A wooden knob spins at the end of a coffee mill's crank. This pin is its axle and its fixing.

Take the upper face of the crank's eye as zero. The eye is forged steel, 3.2 mm thick, with a 5.1 mm hole and free space below. The knob stands on the eye, is 41 mm high and has a 7 mm bore right through. It must turn freely with a little end play, and must not come off.

The hand's push acts about 31 mm up, and reaches 42 N at a jam. The pin itself must not turn or loosen in the eye. Its upper end shows and is touched by the palm. Indoor use; 50,000 a year.

One headed pin, peened in place, replaces a screw and nut that could work loose. It is cold-headed from soft C10C wire, so the tail spreads without cracking, and blackened.

The shank is 6.5 mm, giving the knob 0.5 mm of play, and 41.7 mm long, giving 0.7 mm at the end. The head is 8.5 mm across, wider than the knob's bore, and domed 1.8 mm high for the palm.

At the eye the pin steps down to a 5 mm tail. The shoulder sits on the eye's upper face while the tail is peened to 7.2 mm below. So the eye is gripped hard, and the knob is not.

The tail is the weakest section: 42 N x 31 mm = 1.3 N m, which bends it to 32 x 1300/(π x 5³) = 106 MPa. That is low enough for soft steel.

The part in OpenSCAD (millimetres):

```openscad
// Knob pin.

$fn = 96;

EYE_H = 3.2;
KNOB_H = 41;
KNOB_PLAY = 0.7;
PIN_HEAD_D = 8.5;
PIN_HEAD_H = 1.8;
PIN_D = 6.5;
PIN_TAIL_D = 5;
PIN_SET_D = 7.2;
PIN_SET_H = 1;

eps = 0.01;

// A rivet's head, standing on z = 0.
module domed(diameter, height) {
    r = diameter / 2;
    dome_r = (r^2 + height^2) / (2 * height);
    half = atan2(height, r);  // half the angle of the arc from crown to rim
    steps = ceil($fn * 2 * half / 360);
    arc = [
        for (i = [steps - 1 : -1 : 0])
            let (a = 2 * half * i / steps)
                [dome_r * sin(a), height - dome_r * (1 - cos(a))]
    ];
    rotate_extrude()
        polygon(concat([[0, 0], [r, 0]], arc));
}

// Its shoulder lies on z = 0; the tail is drawn as peened.
module shoulder_rivet(head_d, head_h, shank_d, shank_l, tail_d, tail_l, set_d, set_h) {
    union() {
        // shank
        cylinder(d = shank_d, h = shank_l + eps);
        // tail
        translate([0, 0, -tail_l - eps])
            cylinder(d = tail_d, h = tail_l + 2 * eps);
        // head
        translate([0, 0, shank_l])
            domed(head_d, head_h);
        // peened
        translate([0, 0, -tail_l - set_h])
            cylinder(d = set_d, h = set_h);
    }
}

shoulder_rivet(PIN_HEAD_D, PIN_HEAD_H, PIN_D, KNOB_H + KNOB_PLAY,
               PIN_TAIL_D, EYE_H, PIN_SET_D, PIN_SET_H);
```
